- Carries an 80 mm cooling fan of 330 g beside the finned barrel of a vacuum pump.
- Datum: the barrel's axis, and the top face of the fin below.
- Barrel: 55 mm across. The fin below is 88 mm across with a 0.6 mm root fillet. The fin above is 81 mm across, from 13 to 16 mm up, with a 1.5 mm fillet beneath. The fins are fixed, so the part goes on from the side away from the fan.
- Peg on the barrel, opposite the fan: 3 mm across, 2 mm long, 6 mm up. It sets the fan's direction.
- Fan: hangs by its two upper M4 screws, 71.5 mm apart and 9.3 mm up. The back of its guard is 69.5 mm from the axis.
- Worst load: 100 N downward, 115 mm from the axis, passed on by the fan.
- 1,000 a year, without press dies.

The strap is laser cut from 1.5 mm quarter-hard 304 and bent to 1.5 mm inner radii, so it needs no die.

Its arms lie on the fin, which takes the downward load directly. They are 11.5 mm deep: 100 N x 82 mm from the fin's edge is 8.2 N m on 66 mm³, about 125 MPa. The tabs turn outward to reach the fan's screws, and their necks twist: 100 N x 46 mm, shared by two necks of 7.9 mm³, is about 290 MPa in shear. Annealed 304 would yield; quarter-hard is near its limit, so this needs a test.

The bow is 11 mm wide. It fits between the fin fillets but for the last 0.1 mm of the lower one, which stands only 0.01 mm proud there. A 3.4 mm hole in it takes the peg. A cross screw through 4.5 mm holes, itself 0.1 mm clear of the barrel, draws the loop tight.

The tabs stand 17 mm high, so the arms must each spring 9.5 mm outward to pass the upper fin.

CAD program (OpenSCAD, mm):

```openscad
// Fan strap.

$fn = 192;
eps = 0.01;

BARREL_R = 27.5;
PEG_CLEARANCE = 3.4;
SCREW_CLEARANCE = 4.5;
FAN_HOLES = 71.5;
STRAP_T = 1.5;
STRAP_BEND = 1.5;
STRAP_W = 11;
TAB_ROOT = 31;
ARM_X = -10;  // from here out the arms lie on the fin; the bow clears its blend
CROSS_X = -BARREL_R - 2.1;  // the cross screw closes the loop at the barrel, and draws the strap tight
TAB_X = -69.5;
TAB_Y = 42.5;
TAB_Z = [-6, 11];  // heights from the bow's middle
TAB_HOLE_Z = 3.3;

function arc(centre, r, start, sweep) =
    let (n = ceil(abs(sweep) * $fn / 360))
    [for (i = [0:n]) let (a = start + sweep * i / n) centre + r * [cos(a), sin(a)]];

// One face of the strap, from tab to tab, at a distance out from the barrel
function face(out) =
    let (r = STRAP_T + STRAP_BEND)
    concat(
        [[TAB_X + out, TAB_Y]],
        arc([TAB_X + r, BARREL_R + r], r - out, 180, 90),
        arc([0, 0], BARREL_R + out, 90, -180),
        arc([TAB_X + r, -BARREL_R - r], r - out, 90, 90),
        [[TAB_X + out, -TAB_Y]]
    );

function reverse(points) = [for (i = [len(points) - 1:-1:0]) points[i]];

module profile() {
    polygon(concat(face(0), reverse(face(STRAP_T))));
}

difference() {
    translate([0, 0, TAB_Z[0]])
        linear_extrude(TAB_Z[1] - TAB_Z[0])
            profile();

    // Only the tabs stand above the strap's width
    translate([TAB_X - eps, -TAB_ROOT, STRAP_W / 2])
        cube([-2 * TAB_X, 2 * TAB_ROOT, STRAP_W]);
    translate([ARM_X, -TAB_ROOT, -1.5 * STRAP_W])
        cube([-2 * TAB_X, 2 * TAB_ROOT, STRAP_W]);

    // tapped M4
    for (way = [1, -1])
        translate([TAB_X - eps, way * FAN_HOLES / 2, TAB_HOLE_Z])
            rotate([0, 90, 0])
                cylinder(r = 2, h = STRAP_T + 2 * eps);

    // Peg hole, through the bow
    rotate([0, 90, 0])
        cylinder(d = PEG_CLEARANCE, h = BARREL_R + STRAP_T + 1);

    // Cross screw, through both arms
    translate([CROSS_X, 0, 0])
        rotate([90, 0, 0])
            cylinder(d = SCREW_CLEARANCE, h = 2 * TAB_Y, center = true);
}
```
